When a 27 kV fuse is opened under load, two facing contact strips hold back the head of a sprung blade until it slips free, and they carry 100 A for that moment. Two per fuse make 40,000 strips a year.

Measure from the chute's rear edge and from its middle plane. The strip is riveted to a steel tongue whose face is 2 mm off the plane and which ends at 17 mm; the 4 mm rivets sit at 9.5 mm, 5.2 mm above and below the centreline. The blade is 2 mm thick and its front edge rests at 69 mm. It pulls forward with about 6 N, and on closing it must push back in from the front. A coil spring of 8 mm outside diameter presses the strip toward the plane with 14 N at 62 mm. The pocket is 24.6 mm wide and ends at 80 mm.

The strip has to conduct, spring and survive some arcing, so it is phosphor bronze, 0.8 mm thick and 23 mm wide, stamped and formed. It lies flat along the tongue's face and then bends inward at 30 degrees to a crest at 74 mm, 5 mm ahead of the resting blade. The crest just reaches the middle plane, so the two strips meet there.

About 10 N of the spring's force arrives at each crest. The pair holds 2 x 10 x tan 30° = 12 N before friction, against the blade's 6 N. Beyond the crest the tip flares out again at 30 degrees and lets the blade back in.

The blade lifts each strip by 1 mm over a free length of 57 mm, which adds only about 40 MPa. The coil spring does the pressing, and a raised pip 4.4 mm across centres it. Bends have a 2.8 mm radius on the middle line, kind to spring-hard strip.

The model, in build123d:

```python
"""Arcing contact."""

from math import cos, radians, tan
from build123d import *

BRACKET_T = 4
RIVET_PLAY = 0.2
SLOT = BRACKET_T
STRIP_RIVETS = [(9.5, 5.2), (9.5, -5.2)]
STRIP_T, STRIP_W, STRIP_X, DETENT_X, DETENT_ANGLE, PIP_X, PIP_D = 0.8, 23, 3, 74, 30, 62, 4.4


def rounded_line(corners, close=False):
    radii = [c[2] if len(c) > 2 else 0 for c in map(tuple, corners)]
    with BuildLine(mode=Mode.PRIVATE) as line:
        FilletPolyline([tuple(c)[:2] for c in corners], radius=radii if close else radii[1:-1], close=close)
    return line.wire()


def bent_strip(corners, t, width, corner_r):
    """A strip whose middle line lies in XZ, with rounded corners at its ends."""
    path = Plane.XZ * rounded_line(corners)
    with BuildPart(mode=Mode.PRIVATE) as strip:
        with BuildSketch(Plane(path @ 0, x_dir=(0, 1, 0), z_dir=path % 0)):
            Rectangle(width, t)
        sweep(path=path)
        fillet(strip.edges().filter_by(GeomType.LINE).filter_by(lambda e: abs(e.length - t) < 1e-4), corner_r)
    return strip.part


def embossed(sheet, plane, d, h, t, hole=0):
    """The sheet with a round boss raised from the face that lies in plane."""
    sheet = sheet + Solid.make_cone(d / 2 + h, d / 2, h, plane) - Solid.make_cone(d / 2 + h, d / 2, h, plane.offset(-t))
    return sheet - Solid.make_cylinder(hole / 2, h, plane) if hole else sheet


r, slope = 3.5 * STRIP_T, radians(DETENT_ANGLE)
level, crest = (SLOT + STRIP_T) / 2, STRIP_T / 2 - r * (1 / cos(slope) - 1)
with BuildPart() as contact:
    add(bent_strip([(STRIP_X, level), (DETENT_X - (level - crest) / tan(slope), level, r), (DETENT_X, crest, r), (DETENT_X + 5, crest + 5 * tan(slope))], STRIP_T, STRIP_W, 2))
    with Locations(STRIP_RIVETS):
        Hole((4 + RIVET_PLAY) / 2)

result = embossed(contact.part, Plane((PIP_X, 0, SLOT / 2 + STRIP_T)), PIP_D, STRIP_T, STRIP_T)
```
